This part closes one end of a magnet rotor. Datum: the face on the magnets, positive outward.

1. Shaft: 50.05 mm, shrink fit.
2. Magnets: from 86 to 100 mm diameter, of alternating polarity, touching this part. It must not short their flux.
3. Three M5 tie rods on a 68 mm circle clamp the rotor; they end at 12 mm and carry nuts 4.7 mm high.
4. A glass bandage, 0.3 mm thick, runs over the magnets and must be anchored here.
5. A thin ring with a 98.92 mm bore is shrunk on from 3.5 to 13 mm and traps the bandage's edge.
6. The laced winding round it leaves 107 mm diameter.

Speed 2000 rpm, above 100 °C. Two per motor, 4,000 a year.

Flux is the first concern: a plate of plain steel would link north and south poles at the magnets' ends. Stainless 303 is practically non-magnetic and turns well, so the plate is turned from it and drilled.

It is a cup, 13 mm long. The 5 mm web sits on the shaft, closes the magnet rows and takes the nuts; the rim hides nuts and rod ends, which stop 1 mm short of its edge.

The outside guides the bandage. It starts at 100 mm, level with the magnets, and slopes down to a bed of 98.4 mm. With 0.3 mm of glass on it the bed measures 99 mm, the same as the land beside it. The ring thus slides over both and grips with 0.08 mm of shrink. Below the bed the rim is 4.2 mm thick, which backs up the ring's grip.

The model, in FreeCAD:

```python
"""Rotor end plate."""

import FreeCAD as App
import Part
from FreeCAD import Vector

CLEARANCE = {2.5: 2.9, 3: 3.4, 4: 4.5, 5: 5.5, 6: 6.6}
CORE_D, CORE_BORE = 86, 50
ROD_PCD = 68
RODS = 3
MAGNET_T = 7
ROTOR_R = CORE_D / 2 + MAGNET_T
BANDAGE_T = 0.3
END_WEB, END_L, END_CUP_R, END_LAND_R = 5, 13, 45, 49.5


def section(points):
    """Half section of a round piece from (radius, z) corners."""
    corners = [Vector(r, 0, z) for r, z in points]
    return Part.Face(Part.makePolygon(corners + corners[:1]))


BANDAGE_BED = [(ROTOR_R, 1.5), (END_LAND_R - BANDAGE_T, 3), (END_LAND_R - BANDAGE_T, END_L - 3)]
END_PLATE_OUTSIDE = [(END_LAND_R - 0.3, END_L), (END_LAND_R, END_L - 0.5), (END_LAND_R, END_L - 2.4), *BANDAGE_BED[::-1], (ROTOR_R, 0)]
END_PLATE_INSIDE = [(END_CUP_R, END_L), (END_CUP_R, END_WEB), (CORE_BORE / 2 + 0.3, END_WEB), (CORE_BORE / 2, END_WEB - 0.3), (CORE_BORE / 2, 0)]

plate = section(END_PLATE_OUTSIDE + END_PLATE_INSIDE[::-1]).revolve(Vector(0, 0, 0), Vector(0, 0, 1), 360)
hole = Part.makeCylinder(CLEARANCE[5] / 2, END_WEB + 2, Vector(ROD_PCD / 2, 0, -1))
for i in range(RODS):
    plate = plate.cut(hole.rotated(Vector(0, 0, 0), Vector(0, 0, 1), 90 + i * 360 / RODS))

result = plate
Part.show(result)
```
